This piece holds a small truck's motor in mesh with its spur gear and carries one bearing of the spur's shaft. Datum: shaft axis x = y = 0, motor face z = 0, z rearward, y up.

- Motor: axis at x = 19, 70 g, runs hot. It has a 10 mm boss 2 mm high and M2.5 holes, 3 mm deep, at y = ±8. Screws are M2.5 x 5 with 4.5 mm heads. The mesh needs 0.3 mm of adjustment either way.
- Bearing: 12 mm outside, from z = 0.6 to 4.1, fitted from behind. An 8 mm sleeve runs through it.
- Behind: a 22 mm plate spins from z = 5.0, the motor's pinion from 5.9.
- Floor at y = -16.5, with ribs at x = -8.1 and 24.1. M2 screws come up at x = -5 and 10.
- Two covers sit at y = 15, with M2 screws coming down at x = 0 and 10. All four are at z = 2.3.

Tooth force is 11 N with the motor stalled, and 16 N when a jolt makes the drive's slipper clutch slip. Owners will undo these screws often. 30,000 a year.

Gear centres and bearing belong in one stiff piece that stands heat and repeated screwing, so this is a zinc die casting with machine threads. At 30,000 a year the die is worth having. The bearing seat is bored 12 H7 afterwards and the four M2 holes are drilled and tapped, 5 mm of thread in each.

The plate is 4.6 mm thick, which leaves 0.4 mm to the spinning plate. A 0.6 mm lip stops the bearing, and its 10.8 mm opening clears the 8 mm sleeve.

The motor's boss and screws sit in slots that let it slide 0.4 mm either way to set the mesh. Through the full thickness a 5 mm screw would catch only 0.4 mm of thread. A recess behind leaves a 2.5 mm web, so 2.5 mm of thread bites, and the heads end at z = 5.0, short of the pinion. The foot runs from x = -8 to 24, a close fit between the floor's ribs.

The model, in OpenSCAD:

```openscad
// Motor mount.

$fn = 96;

BIG_BEARING = [8, 12, 3.5];
FLOOR = -16.5;
BRACE_Z = 15;
SPUR = 60;
PINION = 16;
MODULE = 0.5;
MOTOR_Y = MODULE * (SPUR + PINION) / 2;
MOTOR_SCREW = 8;
MOUNT_T = 4.6;
MOUNT_WEB = 2.5;
MOUNT_FEET = [-5, 10];
COVER_TAB = 10;
MOUNT_FOOT = [-8, 24];  // x of the foot's ends
MOUNT_TAP = [5, 6];  // depth of the M2 threads and of their holes
MOUNT_LIP = 0.6;  // shoulder of the bearing's seat
eps = 0.01;

// slot along x, length over its round ends
module slot(length, d) {
    hull()
        for (side = [-1, 1])
            translate([side * (length - d) / 2, 0])
                circle(d = d);
}

// x across the truck, y up, z rearward from the motor's face
module blank() {
    linear_extrude(MOUNT_T) {
        polygon([
            [MOUNT_FOOT[0], FLOOR], [MOUNT_FOOT[1], FLOOR], [MOUNT_FOOT[1], 0],
            [14, BRACE_Z], [-3.5, BRACE_Z], [-8.5, 5]
        ]);
        translate([MOTOR_Y, 0])
            circle(13);
    }
}

module mount() {
    difference() {
        blank();

        translate([0, 0, -eps])
            cylinder(h = MOUNT_T + 2 * eps, d = 10.8);
        translate([0, 0, MOUNT_LIP])
            cylinder(h = MOUNT_T - MOUNT_LIP + eps, d = BIG_BEARING[1]);  // MR128 seat, bored H7

        // slots for setting the mesh
        for (s = [[0, 10.2], [MOTOR_SCREW, 2.7], [-MOTOR_SCREW, 2.7]])
            translate([MOTOR_Y, s[0], -eps])
                linear_extrude(MOUNT_T + 2 * eps)
                    slot(0.8 + s[1], s[1]);

        // recess for the screws' heads
        translate([MOTOR_Y, 0, MOUNT_WEB])
            linear_extrude(MOUNT_T)
                rotate(90)
                    slot(2 * MOTOR_SCREW + 6.4, 6.4);

        // the motor mount's four M2 holes
        for (row = [[MOUNT_FEET, FLOOR, 1], [[0, COVER_TAB], BRACE_Z, -1]])
            for (x = row[0], bore = [[MOUNT_TAP[0], 2], [MOUNT_TAP[1], 1.6]])
                translate([x, row[1], MOUNT_T / 2])
                    rotate([-90 * row[2], 0, 0])
                        translate([0, 0, -eps])
                            cylinder(h = bore[0] + eps, d = bore[1]);
    }
}

mount();
```
